Two of these crosswise members carry the battery tray of a small driverless cart. Each takes half the tray's load.

Requirements, measured from the cart's centreline:
1. It fits between two 25 mm square frame rails whose inner faces are 290 mm to either side, and its top lies level with theirs.
2. The tray lies flat on top and is held by M5 screws from above at 103 and 202 mm to either side. Nothing can be held from below.
3. Two batteries of 12.5 kg are centred at 202 mm to either side; a control box of about 3 kg stands between them.
4. The hall is dry, but floors are mopped, and the member hangs 35 mm above them.
5. Quantity: 80 a year.

Half of each battery is 61 N, acting 88 mm from the end. With the box's share the moment stays near 6,900 N mm. In 25 x 25 x 1.5 tube that is about 9 MPa at a screw hole, so even rough floors leave a wide margin. A lighter section would carry it too, but 25 mm matches the rails and brings all tops level without packing.

The material is stainless 304, because the tube hangs close to a wet-mopped floor. It is sawn square to 580 mm and welded between the rails.

Four 7 mm holes in the top wall take M5 blind rivet nuts, since nobody can hold a nut below. Their countersinks keep the heads flush under the tray. While the ends are being welded shut, the same holes let the gas out.

The part in build123d (millimetres):

```python
"""Bearer."""

import math
from build123d import *

FRAME_W = 630
TUBE, TUBE_WALL, TUBE_R = 25, 1.5, 2.5  # square stainless tube
INNER_Y = FRAME_W / 2 - TUBE
CROSS_L = 2 * INNER_Y
VENT = 4  # lets the gas out of a tube that is welded shut
RIVET_HOLE = {4: 6, 5: 7}  # holes for blind rivet nuts, by thread
RIVET_HEAD = 0.6  # depth of their countersunk heads
BATTERY_Y = 202
BOX_SCREW_Y = 103
SIDES = (1, -1)  # left, right


def at(origin, z=(0, 0, 1), x=None):
    """A place with its z axis along z."""
    return Plane(origin, x or ((0, 1, 0) if abs(z[0]) > 0.9 else (1, 0, 0)), z).location


UP = (0, 0, 1)
BEARER = (CROSS_L, (0, 0), [(s * y, UP, 5) for s in SIDES for y in (BOX_SCREW_Y, BATTERY_Y)])


def frame_tube(length, mitres, holes):
    with BuildPart() as tube:
        with BuildSketch(Plane.YZ):
            RectangleRounded(TUBE, TUBE, TUBE_R)
            RectangleRounded(TUBE - 2 * TUBE_WALL, TUBE - 2 * TUBE_WALL, TUBE_R - TUBE_WALL, mode=Mode.SUBTRACT)
        extrude(amount=length / 2 + TUBE, both=True)
        for end, mitre in zip((-1, 1), mitres):
            split(bisect_by=Plane((end * length / 2, 0, 0), z_dir=(-end, end * math.tan(math.radians(mitre)), 0)))
        for x, normal, thread in holes:
            with Locations(at(Vector(x, 0, 0) + Vector(normal) * (TUBE / 2), normal)):
                if thread:
                    CounterSinkHole(RIVET_HOLE[thread] / 2, RIVET_HOLE[thread] / 2 + RIVET_HEAD, 2 * TUBE_WALL, 90)
                else:
                    Hole(VENT / 2, 2 * TUBE_WALL)
    return tube.part


result = frame_tube(*BEARER)
```
